A small servo motor drives a toothed belt inside a robot's elbow. This part carries the motor and sets the belt's tension.

Datum: the motor's axis at its middle position; y points to the driven shaft, 50.4 mm away.
- Motor: 60 mm square flange, 50 mm pilot 3 mm long, four M4 screws on a 70 mm circle at 45°. The screws come through the flange from the motor's side and reach 4 mm past it. It weighs 1.3 kg.
- Fixed plate behind: 78 mm wide, four M4 threads at x = ±34, y = ±12, and a 50 mm hole for the shaft.
- The motor must shift 2 mm either way along y.
- A bush round the driven shaft begins at y = 34.4 mm.
- The belt pulls with up to about 170 N.
- The elbow swings quickly.
- 80 a year.

The motor has to move while its fixings stay reachable, so it gets a thin plate of its own with slots beside the flange. The plate is S235, laser-cut at 5 mm and zinc-plated. Steel gives the M4 motor screws a sound thread in so little depth: they use 4 mm of the 5.

It measures 78 × 62 mm. The width matches the fixed plate. The height follows from the bush: half of 62 plus 2 mm of shift is 33 mm, which stops 1.4 mm short of it.

The four slots are 4.5 mm wide and let the screws shift 4 mm in all. At x = ±34 the screw heads pass the motor's flange by 0.5 mm, so the belt can be tightened with the motor in place. At about 3 kN preload and a friction of 0.15, they hold 1.8 kN against the belt's 170 N.

The centre hole is 50.2 mm and locates the motor on its pilot.

CAD program (CadQuery, mm):

```python
"""J4 motor slide. Carries the motor; its slots set the belt's tension."""

import cadquery as cq

CLEARANCE = {3: 3.4, 4: 4.5, 5: 5.5, 6: 6.6, 8: 9, 10: 11, 12: 13.5, 16: 17.5, 20: 22, 24: 26}


def corners(width, height, x=0, y=0):
    return [(x + u * width / 2, y + v * height / 2) for u, v in ((-1, -1), (1, -1), (1, 1), (-1, 1))]


SERVO_60 = {"pilot": 50, "circle": 70, "m": 4}
J4_SLIDE, J4_SLIDE_SCREWS, J4_TAKE_UP = (78, 62, 5), corners(68, 24), 4

slide = (
    cq.Workplane("XY")
    .box(*J4_SLIDE, centered=(True, True, False))
    .edges("|Z")
    .fillet(12)
    .faces(">Z")
    .workplane(origin=(0, 0, J4_SLIDE[2]))
    .tag("face")
    .hole(SERVO_60["pilot"] + 0.2)
    .workplaneFromTagged("face")
    .pushPoints(J4_SLIDE_SCREWS)
    .slot2D(J4_TAKE_UP + CLEARANCE[4], CLEARANCE[4], 90)
    .cutThruAll()
    .workplaneFromTagged("face")
    .polarArray(SERVO_60["circle"] / 2, 45, 360, 4)
    .hole(SERVO_60["m"])
)

result = slide
```
